An oven door is a shallow pan of 1.2 mm sheet steel with a sprung glass pane inside. Its upright edges are already turned inward at the back; its top and bottom flanges end plain. One rail is needed to stiffen each of these two. Heights are from the door's middle, depths from its rear plane.

- Pan flange: inner face at 224.8 mm, edge at 2.4 mm depth. The bend into the front skin begins at 23.6 mm depth.
- The upright returns lie in the rear plane, 404 mm apart; the rail continues them.
- The pane with its frame is 354 mm wide and reaches 198 mm up and down. It must pass in and out from behind.
- Three springs beside each rail push the skin outward with 21 N each.
- The door stands in laboratory air and is wiped clean.
- Quantity: 800 a year.

A plain flange of 1.2 mm sheet bends easily along its free edge. The rail turns that edge inward, as an angle laser-cut and bent from the same 1.2 mm steel DC01 as the pan. Equal sheets of one steel spot-weld well, and the rail is powder-coated together with the door.

One leg lies under the pan's flange and reaches 21.2 mm deep. That gives 18.8 mm of overlap for the spot welds and ends 2.4 mm short of the skin's bend, so the leg lies flat.

The other leg stands in the rear plane and ends 201 mm from the door's middle. The pane's frame reaches 198 mm and passes with 3 mm to spare; a leg 5 mm longer would block it.

The rail is 403 mm long, which leaves 0.5 mm at each end between the upright returns.

The model, in FreeCAD:

```python
"""Door rail, drawn as the upper one.

x is the depth from the door's rear plane. z = 0 is the outer face of the pan's top flange, 226 mm above the door's middle.
"""

from math import sqrt

import FreeCAD as App
import Part
from FreeCAD import Vector

SHEET = 1.2
BEND = 2 * SHEET  # outside radius
GAP = 0.5  # between the edges of panels
WIDTH = 454
HALF = WIDTH / 2
DOOR_T = 26
DOOR_RETURN = 25

# The door's top or bottom return, spot-welded in; a piece of its own
reach = HALF - DOOR_RETURN - GAP
tip = DOOR_T - 2 * BEND
centre = Vector(BEND, -reach, -SHEET - BEND)
halfway = Vector(-1, 0, 1) / sqrt(2)

outer = [
    Vector(tip, -reach, -SHEET),
    Vector(BEND, -reach, -SHEET),
    Vector(0, -reach, -SHEET - BEND),
    Vector(0, -reach, -DOOR_RETURN),
]
inner = [
    Vector(SHEET, -reach, -DOOR_RETURN),
    Vector(SHEET, -reach, -SHEET - BEND),
    Vector(BEND, -reach, -2 * SHEET),
    Vector(tip, -reach, -2 * SHEET),
]
section = Part.Wire([
    Part.LineSegment(outer[0], outer[1]).toShape(),
    Part.Arc(outer[1], centre + halfway * BEND, outer[2]).toShape(),
    Part.LineSegment(outer[2], outer[3]).toShape(),
    Part.LineSegment(outer[3], inner[0]).toShape(),
    Part.LineSegment(inner[0], inner[1]).toShape(),
    Part.Arc(inner[1], centre + halfway * (BEND - SHEET), inner[2]).toShape(),
    Part.LineSegment(inner[2], inner[3]).toShape(),
    Part.LineSegment(inner[3], outer[0]).toShape(),
])
rail = Part.Face(section).extrude(Vector(0, 2 * reach, 0))

result = rail
Part.show(result)
```
